Design the piece that carries a servo motor on the back of a gearbox. Measure from the motor's mounting face towards the gearbox.

The motor has flange FF215: pilot 180, 4 high, and four M12 screws on a 215 circle on the diagonals. The gearbox cover ends at 25.5 in a flat face, with a spigot of 137.92 that runs back to 29. It has four M8 threads, 17 deep, on a 120 circle at 0, 90, 180 and 270 degrees.

A clamp ring of 98 spins inside between 5.5 and 27.5. Its screw stands upright, 36 beside the axis and 16.5 from the motor face. An 8 mm key must reach it from above with the motor in place, and the way must close afterwards.

Torque is 85 N m, 255 in an emergency stop. Keep within a 220 square and keep it light. It is hosed with neutral cleaners. 300 a year.

The torque is small and mass counts, so I mill this from 6061-T6 plate and anodise it. Steel would weigh about 3 kg more.

The plate is 190 square and 28.5 thick. The motor recess is 180.03 and 6 deep, which leaves 5 beside it at the middle of each flat; the M12 threads sit in the corners and run through the full thickness. On the other side a recess of 138, 3 deep, centres on the cover's spigot.

A through bore of 102 gives the spinning ring 2 all round. The four M8 heads sit in counterbores between that bore and the recess's edge, 0.5 below the recess floor, so the motor can't touch them.

For the key I drill 10.5 from the top flat, 36 off centre, until it breaks into the bore. Its mouth is tapped M12 x 1.5 for a plug.

Between bare faces the hose would drive water to the clamp, so I seal both of the plate's joints with a closed bead of flange sealant when they are fitted: on the cover's end face outside the M8 screws, and on the motor's face between the recess and the M12 threads. Each bead has about 4 of flat face where it is narrowest. Whoever fits the motor lays the second one, so the mounting instructions must call for it. The plug goes in with sealant too.

The model, in CadQuery:

```python
"""Motor plate.

z = 0 is the face toward the gearbox, and z runs toward the motor, whose mounting face is at z = 28.5; y is up.
Stations such as plate_at and length are counted from the tip of the gearbox's output shaft.
The joints with the cover and the motor are each fitted with a closed bead of flange sealant, which is not drawn.
"""

import cadquery as cq

neck_end_d = 138
plate_flats, plate_corner_d = 190, 242
edge = 0.5
plate_at = 386.5
length = 415
motor_pilot_d, motor_pilot_depth, motor_circle = 180, 6, 215  # IEC 60072 flange FF215
motor_thread = 12
motor_slip = 0.03
screw_clear_d, screw_counterbore_d = 9, 14  # M8, ISO 4762, class 12.9
short_screw_length = 25  # 20 N m in the aluminium pieces, with thread locker
engagement = 14
plug_d = 12
plug_drill = 10.5
plug_tap_depth = 13
clamp_at = 387.5
cover_end = 389.5
plate_circle = 120
clamp_room_d = 102
access_depth = 66
clamp_width = 22
clamp_offset = 36
clamp_middle = clamp_at + clamp_width / 2
plate_head_at = cover_end + short_screw_length - engagement

top = length - plate_at
neck_r = neck_end_d / 2
room_r = clamp_room_d / 2
pilot_r = (motor_pilot_d + motor_slip) / 2

plate_inside = (
    cq.Workplane("XZ")
    .polyline([
        (0, 0),
        (neck_r + edge, 0),
        (neck_r, edge),
        (neck_r, cover_end - plate_at),
        (room_r, cover_end - plate_at),
        (room_r, top - motor_pilot_depth),
        (pilot_r, top - motor_pilot_depth),
        (pilot_r, top - edge),
        (pilot_r + edge, top),
        (0, top),
    ])
    .close()
    .revolve(360, (0, 0), (0, 1))
)

plate = (
    cq.Workplane("XY")
    .rect(plate_flats, plate_flats)
    .extrude(top)
    .intersect(cq.Workplane("XY").circle(plate_corner_d / 2).extrude(top))
    .faces("<Z or >Z")
    .edges()
    .chamfer(edge)
    .cut(plate_inside)
)

plate = (
    plate.copyWorkplane(cq.Workplane("XY", origin=(0, 0, top)))
    .polarArray(motor_circle / 2, 45, 360, 4)
    .hole(motor_thread)
)
plate = (
    plate.copyWorkplane(cq.Workplane("XY", origin=(0, 0, top)))
    .polarArray(plate_circle / 2, 0, 360, 4)
    .cboreHole(screw_clear_d, screw_counterbore_d, length - plate_head_at)
)

# the key's way to the clamp screw
from_top = cq.Plane((clamp_offset, plate_flats / 2, clamp_middle - plate_at), (1, 0, 0), (0, 1, 0))
plate = (
    plate.copyWorkplane(cq.Workplane(from_top))
    .pushPoints([(0, 0)])
    .cboreHole(plug_drill, plug_d, plug_tap_depth, access_depth)
)

result = plate
```
